Please design the body of a flameproof cable gland. It screws into an enclosure wall, houses the rubber cable seal and takes the nut that squeezes it.

- Wall: M20 x 1.5-6H hole, 10 to 14 mm thick, chamfered to 22 mm at most. Five full threads must engage. A 21.5 x 1.5 mm O-ring seals on the wall's face, and metal must touch metal there for earthing.
- Seal, measured from its flat seat: 16.5 mm across, 12 mm long when relaxed, of which 2 mm is metal washers.
- Nut: M18 x 1.5 male. Its 16 mm nose starts 12 mm from the seat, its full thread at 15.5 mm and its hexagon at 29.5 mm. It advances up to 6 mm.
- Cable: up to 13.9 mm.

The thrust is 1,800 N and the rubber presses outward with up to 18.5 MPa. Use is outdoors. We need 20,000 a year; our lathe cannot groove a flat face.

The body must conduct, hold pressure and carry two accurate threads, so it is turned from 28 mm hexagon bar in brass C360 and nickel plated.

The entry thread is 15 mm long. Its relief takes only 1.8 mm, so a 10 mm wall still engages 5.5 full threads.

Pocket and thread core share one 16.6 mm bore, 19.5 mm deep, and the seal slides in through the thread. Tapping the outer 10.5 mm gives the nut 4 mm of engagement at the start and room for its 6 mm stroke. The barrel is 20.5 mm across: over the thread the wall is 1.25 mm, and 18.5 MPa x 9 / 1.25 gives 133 MPa, well below the typical yield of drawn brass.

The O-ring groove runs from 22.2 to 26.2 mm, outside the hole's chamfer, and is 1.1 mm deep for about 25% squeeze. It is milled. The 27.8 mm collar leaves a 0.8 mm lip round it.

CAD program (CadQuery, mm):

```python
"""Body. z = 0 is the face that seats on the wall; the seal's flat seat is at z = 1.5 and the nut enters from +z."""

import math

import cadquery as cq

ENTRY_D = 20
ENTRY_L = 15
DRIVE_D = 18
ENTRY_NECK_D, NECK_L, NECK_FLANK = 18, 1.2, 0.6  # a short relief leaves the flame path eight full threads
LEAD_IN = 1
EDGE = 0.3
CABLE_BORE, BORE_CHAMFER, BORE_EDGE = 14, 0.8, 0.2
COLLAR_D, COLLAR_T, COLLAR_EDGE = 27.8, 3, 0.2
BODY_AF, BODY_CORNER_D, BODY_HEX_T = 28, 30, 4.5
HEX_CHAMFER = (BODY_CORNER_D - COLLAR_D) / 2
BARREL_D, BARREL_L, BARREL_FILLET = 20.5, 13.5, 1
POCKET_D = 16.6  # the drive thread's core runs on as the seal pocket, so rings and washers slide out
TAPPED_L, SEAT_Z = 10.5, 1.5
GROOVE_D, GROOVE_W, GROOVE_DEPTH = 22.2, 2, 1.1  # the cord is squeezed 25% and fills 78%
BARREL_Z = COLLAR_T + BODY_HEX_T
BODY_TOP = BARREL_Z + BARREL_L
POCKET_TOP = BODY_TOP - TAPPED_L


def half_section(*points):
    """The half section of a round piece, from (diameter, z) points."""
    return cq.Workplane("XZ").polyline([(d / 2, z) for d, z in points]).close()


# Entry thread with its relief, collar, hexagon and barrel
outside = half_section(
    (0, -ENTRY_L), (ENTRY_D - 2 * LEAD_IN, -ENTRY_L), (ENTRY_D, LEAD_IN - ENTRY_L),
    (ENTRY_D, -NECK_L - NECK_FLANK), (ENTRY_NECK_D, -NECK_L),
    (ENTRY_NECK_D, 0), (COLLAR_D - 2 * COLLAR_EDGE, 0), (COLLAR_D, COLLAR_EDGE),
    (COLLAR_D, COLLAR_T), (BODY_CORNER_D, COLLAR_T + HEX_CHAMFER),
    (BODY_CORNER_D, BARREL_Z - HEX_CHAMFER), (BODY_CORNER_D - 2 * HEX_CHAMFER, BARREL_Z),
    (BARREL_D, BARREL_Z), (BARREL_D, BODY_TOP - EDGE),
    (BARREL_D - 2 * EDGE, BODY_TOP), (0, BODY_TOP),
).revolve()
outside = (
    outside.edges("%CIRCLE")
    .filter(lambda e: abs(e.Center().z - BARREL_Z) < 1e-4 and abs(e.radius() - BARREL_D / 2) < 1e-4)
    .fillet(BARREL_FILLET)
)

# Spanner flats
flats = (
    cq.Workplane("XY")
    .polygon(6, BODY_AF / math.cos(math.pi / 6))
    .extrude(BODY_TOP, both=True)
)

# O-ring groove in the collar's face
groove = (
    cq.Workplane("XY")
    .circle(GROOVE_D / 2 + GROOVE_W)
    .circle(GROOVE_D / 2)
    .extrude(GROOVE_DEPTH)
)

# Cable bore, flat seat, seal pocket and drive thread
inside = half_section(
    (0, -ENTRY_L), (CABLE_BORE + 2 * BORE_CHAMFER, -ENTRY_L),
    (CABLE_BORE, BORE_CHAMFER - ENTRY_L), (CABLE_BORE, SEAT_Z - BORE_EDGE),
    (CABLE_BORE + 2 * BORE_EDGE, SEAT_Z),
    (POCKET_D, SEAT_Z), (POCKET_D, POCKET_TOP - (DRIVE_D - POCKET_D) / 2),
    (DRIVE_D, POCKET_TOP), (DRIVE_D, BODY_TOP - EDGE),
    (DRIVE_D + 2 * EDGE, BODY_TOP), (0, BODY_TOP),
).revolve()

result = outside.intersect(flats).cut(groove).cut(inside)
```
